Turning a knob outside a lantern raises or lowers its wick, by way of this shaft. Measure along it from the middle of the wick, positive towards the knob. Two toothed wheels, 0.8 mm thick with 2.94 mm bores, are pressed on at +3 and -3 mm. The shaft runs in two 0.5 mm thick ears with 3.3 mm holes, whose inner faces are at ±7.25 mm, and through a 3.5 mm wide slot in the burner's wall at about 23 mm. The tank's top lies 2.5 mm below the axis. The knob, of 0.5 mm sheet with a 2.25 mm square hole, seats at +55 mm and must never slip or come off. Fingers apply up to 0.1 N·m. Kerosene and heat from the burner reach it. We build 500,000 lanterns a year, with one shaft in each.

At this volume a headed wire beats turning, since it makes the collar and square without chips. I use cold-heading steel C10C, 3 mm in diameter. That gives 0.15 mm a side in the ears, 0.25 mm in the burner's slot and 1 mm above the tank. The wheels press onto a knurl with 0.06 mm of interference.

The shaft starts at -10 mm, a little past the far ear, with a 0.5 mm chamfer that leads the wheels on.

At the other end a collar, 4.6 mm across and 1 mm long, gives the knob a shoulder at +55 mm. A 2.2 mm square passes through the knob and turns it. The end is then riveted over to a 4 mm head, 0.5 mm thick, which clamps the sheet against the collar.

At 0.1 N·m the round part sees 16 x 100 / (π x 27) = 19 MPa in shear, and the square about 45 MPa, both low for this steel.

The model, in CadQuery:

```python
"""Wick shaft."""

from math import pi
import cadquery as cq

SHAFT_D = 3
SHAFT_END = -10
KNOB_X = 55
COLLAR_D, COLLAR_L, SQUARE, RIVET_D, RIVET_H, POINT = 4.6, 1, 2.2, 4, 0.5, 0.5
KNOB_T = 0.5
SPIGOT_L = KNOB_T + pi * RIVET_D**2 / 4 * RIVET_H / SQUARE**2  # before it is riveted
riveted = True

shaft = (
    cq.Workplane("XY", origin=(0, 0, KNOB_X))
    .circle(SHAFT_D / 2)
    .extrude(SHAFT_END - KNOB_X)
    .edges("<Z")
    .chamfer(POINT)
)
collar = cq.Workplane("XY", origin=(0, 0, KNOB_X)).circle(COLLAR_D / 2).extrude(-COLLAR_L)
spigot = (
    cq.Workplane("XY", origin=(0, 0, KNOB_X))
    .rect(SQUARE, SQUARE)
    .extrude(KNOB_T if riveted else SPIGOT_L)
)
shaft = shaft.union(collar).union(spigot)
if riveted:
    rivet = (
        cq.Workplane("XY", origin=(0, 0, KNOB_X + KNOB_T))
        .circle(RIVET_D / 2)
        .extrude(RIVET_H)
    )
    shaft = shaft.union(rivet)

result = shaft
```
